Seven leads must follow a drive wheel that steers 120 degrees each way. They wind on a part that turns with the wheel. Datum: the steering axis, level with the top of the fixed plate around it.

- The plate has a 232 mm hole, which must be closed against dirt thrown up by the tyre. The tyre's crown is at z = -27.
- Mounting: the slewing ring's face at z = -25, M5 threads at radius 104; 70, 110, 250 and 290 degrees.
- Two steering leads come up round x = -58, y = 4. Five travel leads come up at x = 73 and 81, y = -21 to 11.
- The leads lie in three stacks, up to 18 mm high, the innermost 12 mm thick. They must not climb off.
- From this part they turn back in a U and lie along a fixed fence at radius 200, the innermost stack against it.
- A clamp sits at x = 71, y = 50, turned 7 degrees, with M4 screws 40 apart.
- Nothing above z = 25.
- 48 a year.

Floor, winding wall, posts and screw bosses in one piece would need a complicated mould, which 48 a year don't justify. Powder-printed PA12 gives them all together, needs no supports and is smooth enough for cable sheaths.

The floor is a 229 mm disc, 4 mm thick, with 1.5 mm of air all round in the hole. A rim 12 mm deep stiffens it and lengthens the gap that dirt must pass. Two openings let the leads through. Unfilled, they would stay open round the leads by over 20 cm² in all, about twice the area of the gap round the rim. So a piece of closed-cell foam rubber, 10 mm thick and slit for the leads, is glued into each, level with the top of the floor; its underside is 17 mm above the tyre's crown. The leads turn with this part, so they don't rub in the slits.

The wall stands at radius 86, so the 12 mm lead winds on it at 92 mm, over seven times its diameter. In the moving U it bends tighter, at 51 mm, and the 8 mm lead of the outermost stack at 33 mm, each about four times its diameter, so the life of both is to be tested. It runs from 75 to 340 degrees; the leads enter through the gap. An outward lip leaves 19 mm beneath it for the 18 mm stacks, and its top is at z = 21. It reaches 28 mm out, over all three stacks: a lip of 8 mm would hold only the innermost, and the other five leads could climb off. It covers three of the post screws, so it has a 12 mm hole over each, for their 11.2 mm heads.

Four 14 mm posts reach down 25 mm to the ring, with countersunk M5 screws through them. Two bosses take pressed-in M4 inserts for the clamp.

The part in CadQuery (millimetres):

```python
"""Lead drum. Here z runs up from the floor: the brief's z = 0 is SWING_TOP, 277."""

import math
import cadquery as cq

SWING_Z = 257
SWING_T = 20
SWING_HOLE = 232
SWING_TOP = SWING_Z + SWING_T
TABLE_Z = 202
TABLE_T = 20
TABLE_TOP = TABLE_Z + TABLE_T
RING_H = 32
INNER_PCD = 208
SEAT_DEPTH = 2
INNER_Z = TABLE_TOP - SEAT_DEPTH
INNER_TOP = INNER_Z + RING_H
DRUM_R, DRUM_ARC, DRUM_FLOOR, DRUM_GAP, DRUM_RIM, DRUM_POST = 86, (75, 340), 4, 1.5, 12, 14
DRUM_ANGLES = (70, 110, 250, 290)
DRUM_OPENINGS = (((-58, 4), (44, 28)), ((78, 8), (24, 68)))  # middle and size, for the steering leads and the travel leads; slit foam rubber is glued into both
GUIDE_WALL, GUIDE_H, GUIDE_LIP, GUIDE_LIP_T = 3, 21, 28, 2  # the lip covers all three stacks
LIP_HOLE = 12  # a post screw's head passes here
LANES, LOOM_W = ((6, (12, 6)), (16, (8, 8)), (24, (8, 6, 4))), 28
LOOP_BEND = 38
CLAMP = (52, 12)
CLAMP_PITCH = 40
CLAMP_TURN = 7
INSERT = (5, 8)
CLEARANCE = {3: 3.4, 4: 4.5, 5: 5.5, 6: 6.6, 8: 9, 10: 11, 12: 13.5}
SUNK_HEAD = 2.24
SIDES = (-1, 1)


def polar(r, angle):
    return r * math.cos(math.radians(angle)), r * math.sin(math.radians(angle))


def ring_of(r, angles):
    return [polar(r, a) for a in angles]


def flat(z):
    return cq.Workplane("XY", origin=(0, 0, z))


def lathe(points, angle=360):
    """A solid of revolution about z through (radius, z) points."""
    return cq.Workplane("XZ").polyline(points).close().revolve(angle, (0, 0, 0), (0, 1, 0))


FEED_ANGLE = math.degrees(math.asin((LOOP_BEND + LANES[0][0]) / (DRUM_R - LOOP_BEND)))
FEED_CENTRE = polar(DRUM_R - LOOP_BEND, FEED_ANGLE)

r, under, low = SWING_HOLE / 2 - DRUM_GAP, SWING_TOP - DRUM_FLOOR, SWING_TOP - DRUM_RIM
posts = ring_of(INNER_PCD / 2, DRUM_ANGLES)
inserts = []
for side in SIDES:
    x, y = polar(LOOP_BEND + LOOM_W / 2 + side * CLAMP_PITCH / 2, CLAMP_TURN)
    inserts.append((FEED_CENTRE[0] + x, FEED_CENTRE[1] + y))

drum = lathe([
    (0, under),
    (r - GUIDE_WALL, under),
    (r - GUIDE_WALL, low),
    (r, low),
    (r, SWING_TOP - 1),
    (r - 1, SWING_TOP),
    (0, SWING_TOP),
])

for middle, size in DRUM_OPENINGS:
    opening = flat(under).center(*middle).rect(*size).extrude(DRUM_FLOOR).edges("|Z").fillet(5)
    drum = drum.cut(opening)

# the wall that the leads lie against, with its lip over them
back, top = DRUM_R - GUIDE_WALL, SWING_TOP + GUIDE_H
guide_wall = lathe(
    [
        (back, SWING_TOP),
        (DRUM_R, SWING_TOP),
        (DRUM_R, top - GUIDE_LIP_T),
        (DRUM_R + GUIDE_LIP, top - GUIDE_LIP_T),
        (DRUM_R + GUIDE_LIP, top),
        (back, top),
    ],
    DRUM_ARC[1] - DRUM_ARC[0],
).rotate((0, 0, 0), (0, 0, 1), DRUM_ARC[0])

drum = (
    drum.union(guide_wall)
    .union(flat(INNER_TOP).pushPoints(posts).circle(DRUM_POST / 2).extrude(SWING_TOP - INNER_TOP))
    .union(flat(low).pushPoints(inserts).circle(CLAMP[1] / 2).extrude(DRUM_RIM))
)

drum = (
    drum.copyWorkplane(flat(SWING_TOP))
    .pushPoints(posts)
    .cskHole(CLEARANCE[5], SUNK_HEAD * 5, 90, depth=SWING_TOP - INNER_TOP)
    .copyWorkplane(flat(top))
    .pushPoints(posts[1:])  # the first post stands in the wall's gap
    .hole(LIP_HOLE, GUIDE_LIP_T)
    .copyWorkplane(flat(SWING_TOP))
    .pushPoints(inserts)
    .hole(INSERT[0], DRUM_RIM)
)

result = drum
```
